A 16-tooth pinion of module 1.5, 20 degrees and profile shift +0.3 drives two crankshafts at half its speed, each on a 36 mm centre distance, through this gear; 3,000 a year. The crank offers a stub spline of 16 teeth, module 0.8, 20 degrees, profile shift +1.25 and 14.9 mm across, with a tooth in line with the crank's eccentrics. Taking the crank's bearing cone as 0, the spline's full teeth start at 6.5, the pinion's 9 mm face is centred at 9.5 and a circlip sits at 13.5, all in a 52 mm round pocket. The gear carries up to 7.2 N m steadily and 25 N m in a stop, runs in grease, must have no play on the spline, and has to be in time however it is fitted.

Half speed means 32 teeth. A profile shift of −0.3 matches the pinion's and keeps the 36 mm centres; the outside is then 50.1 mm and clears the pocket by 0.95 mm.

At its 24 mm pitch radius the gear carries 7.2 / 0.024 = 300 N steadily. An 8 mm face in case-hardened 16MnCr5 suits that and the 25 N m of a stop. The teeth are hobbed in pairs on a splined arbor, which ties them to the spline, and honed after hardening.

A 19 mm hub, 5.5 mm long, stands on the bearing cone and bridges the spline's run-out. Its 15.5 mm bore is clear of the spline, which grips over 7 mm inside the toothed part.

The broached spline is a light press fit, 0.02 mm on the flanks. Its 16 teeth divide the 32 evenly, so every position is in time. A 3 mm index hole clocks teeth to spline during cutting.

The model, in CadQuery:

```python
"""Planet gear; z = 0 is the hub-side face of the toothed part, 5.5 mm above the crank's bearing cone."""

import math
import cadquery as cq

EDGE = 1
SNUG = 0.02  # the bore's tooth spaces are this much narrower than the crank's spline teeth
MARK_D = 3
MODULE = 1.5
PLANET_TEETH = 32
SHIFT = 0.3
BACKLASH = 0.03
PLANET_W = 8
PLANET_TURN = 180 / PLANET_TEETH  # a gap faces the pinion when the eccentrics lie on the line of centres
PLANET_MARK_R = 16
SPLINE_MODULE = 0.8
SPLINE_TEETH = PLANET_TEETH // 2
SPLINE_SHIFT = 1.25
SPLINE_D = 14.9
SPLINE_ROOT = SPLINE_MODULE * (SPLINE_TEETH - 2.5 + 2 * SPLINE_SHIFT)
SPLINE_BORE = SPLINE_ROOT + 0.3
SPLINE_MAJOR = SPLINE_D + 0.2
PLANET_HUB_D, PLANET_HUB_H, PLANET_BORE = 19, 5.5, 15.5  # the hub bridges the hob's run-out, and stands on the bearing's cone


def polar(radius, angle):
    return radius * math.cos(math.radians(angle)), radius * math.sin(math.radians(angle))


def flank(module, teeth, shift, backlash, low, high, steps=5):
    """An involute flank of 20 degrees from radius low to high, as (radius, degrees from the tooth's middle)."""
    angle = math.radians(20)
    base = module * teeth / 2 * math.cos(angle)
    half = (math.pi / 2 + 2 * shift * math.tan(angle) - backlash / module) / teeth + math.tan(angle) - angle
    first, last = (math.sqrt(max((r / base) ** 2 - 1, 0)) for r in (low, high))
    rolls = [first + (last - first) * k / steps for k in range(steps + 1)]
    return [(base * math.hypot(1, t), math.degrees(half - t + math.atan(t))) for t in rolls]


def toothed(module, teeth, shift, backlash, root=None, tip=None):
    """The outline of a gear or spline with a tooth on +x."""
    root, tip = root or module * (teeth / 2 - 1.25 + shift), tip or module * (teeth / 2 + 1 + shift)
    side, step = flank(module, teeth, shift, backlash, root, tip), 360 / teeth
    foot, top = side[0][1], side[-1][1]
    outline = cq.Workplane("XY").moveTo(*polar(root, -foot))
    for middle in (k * step for k in range(teeth)):
        rise = [polar(r, middle - a) for r, a in side]
        fall = [polar(r, middle + a) for r, a in reversed(side)]
        if side[0][0] > root + 0.01:
            outline = outline.lineTo(*rise[0])
        outline = (
            outline.spline(rise[1:], includeCurrent=True)
            .threePointArc(polar(tip, middle), polar(tip, middle + top))
            .spline(fall[1:], includeCurrent=True)
        )
        if side[0][0] > root + 0.01:
            outline = outline.lineTo(*polar(root, middle + foot))
        outline = outline.threePointArc(polar(root, middle + step / 2), polar(root, middle + step - foot))
    return outline.close()


hub = (
    cq.Workplane("XZ")
    .polyline([
        (0, -PLANET_HUB_H),
        (PLANET_HUB_D / 2, -PLANET_HUB_H),
        (PLANET_HUB_D / 2, -EDGE),
        (PLANET_HUB_D / 2 + EDGE, 0),
        (0, 0),
    ])
    .close()
    .revolve(360, (0, 0, 0), (0, 1, 0))
)
spline = (
    toothed(SPLINE_MODULE, SPLINE_TEETH, SPLINE_SHIFT, SNUG, SPLINE_BORE / 2, SPLINE_MAJOR / 2)
    .extrude(PLANET_W, both=True)
    .rotate((0, 0, 0), (0, 0, 1), -PLANET_TURN)
)

gear = (
    toothed(MODULE, PLANET_TEETH, -SHIFT, BACKLASH)
    .extrude(PLANET_W)
    .union(hub)
    .cut(spline)
    .faces("<Z").workplane(origin=(0, 0, 0))
    .hole(PLANET_BORE, PLANET_HUB_H)
    .faces(">Z").workplane(origin=(0, 0, 0))
    .pushPoints([polar(PLANET_MARK_R, -PLANET_TURN)])  # index hole: it clocks the teeth to the spline
    .hole(MARK_D)
)

result = gear
```
